A mower's sprocket bearing sits in an upright stand of 19 mm steel plate. Design the base that joins the stand to the track beam below, so that both can be taken off together. Distances are outboard from the track's centre line, and back from the sprocket's axis.

- The beam's top reaches out to 43 mm, with its last 7 mm rounded. Its 9 mm holes for M8 bolts lie 27.5 mm outboard, at -82, 4 and 86 mm.
- A wheel turns in a slot of the beam; its flank is 13 mm outboard.
- The stand's two feet cover 23.5 to 42.5 mm outboard, from -62 to -35 and from 43 to 73 mm.
- The bearing, 121.65 mm above the base's top, brings 2 kN fore or aft.
- Wet, muddy; 1,200 a year.

The base is a flat strip between the wheel and the beam's edge. It runs from 14 to 43 mm outboard, so the wheel clears it by 1 mm and the stand's feet rest fully on it. With 0.5 mm of play round the bolts in the base and as much in the beam, the base can shift 1 mm and touch the wheel, so hold it outboard while the bolts are tightened. It is laser-cut from 6.35 mm S235, which welds readily to the stand.

The length is 199 mm, which leaves about 8 to 13 mm of metal beyond the end holes. The holes are 9 mm, for M8.

2 kN at 128 mm above the beam tips the stand with 256 N m. The strip bends behind the stand, so this tips about its heel, 155 mm from the front bolt: at most 1.65 kN on this bolt. It pulls 20 mm from the stand's foot: 33 N m on a section 29 x 6.35 mm, or 169 MPa against a yield of 235. The middle bolt takes some of this.

Corners are rounded to 3 mm for handling and coating.

CAD program (build123d, mm):

```python
"""Arch foot. Origin on its line of bolts, under the sprocket axis, at half its thickness."""

from build123d import *

LUG_T = 6.35
CLEAR = {3: 3.4, 4: 4.5, 5: 5.5, 6: 6.6, 8: 9, 10: 11, 12: 13.5}  # ISO 273 clearance holes
FOOT_X, FOOT_Y, FOOT_BOLT_X, FOOT_BOLT_Y = (14, 43), (-100, 99), 27.5, (-82, 4, 86)


def top_view(z=0.0):
    return Plane.XY.offset(z)


def holes(plane, d, points):
    with BuildSketch(plane) as sketch:
        with Locations(*points):
            Circle(d / 2)
    return sketch.sketch


def pad(plane, size, at=(0, 0), r=0.0):
    """A rectangle about a point, with rounded corners if r is given."""
    with BuildSketch(plane) as sketch:
        with Locations(*(at if isinstance(at, list) else [at])):
            RectangleRounded(*size, r) if r else Rectangle(*size)
    return sketch.sketch


with BuildPart() as foot:
    extrude(pad(top_view(), (FOOT_X[1] - FOOT_X[0], FOOT_Y[1] - FOOT_Y[0]), (sum(FOOT_X) / 2 - FOOT_BOLT_X, sum(FOOT_Y) / 2), 3), LUG_T / 2, both=True)
    extrude(holes(top_view(), CLEAR[8], [(0, y) for y in FOOT_BOLT_Y]), LUG_T, both=True, mode=Mode.SUBTRACT)

result = foot.part
```
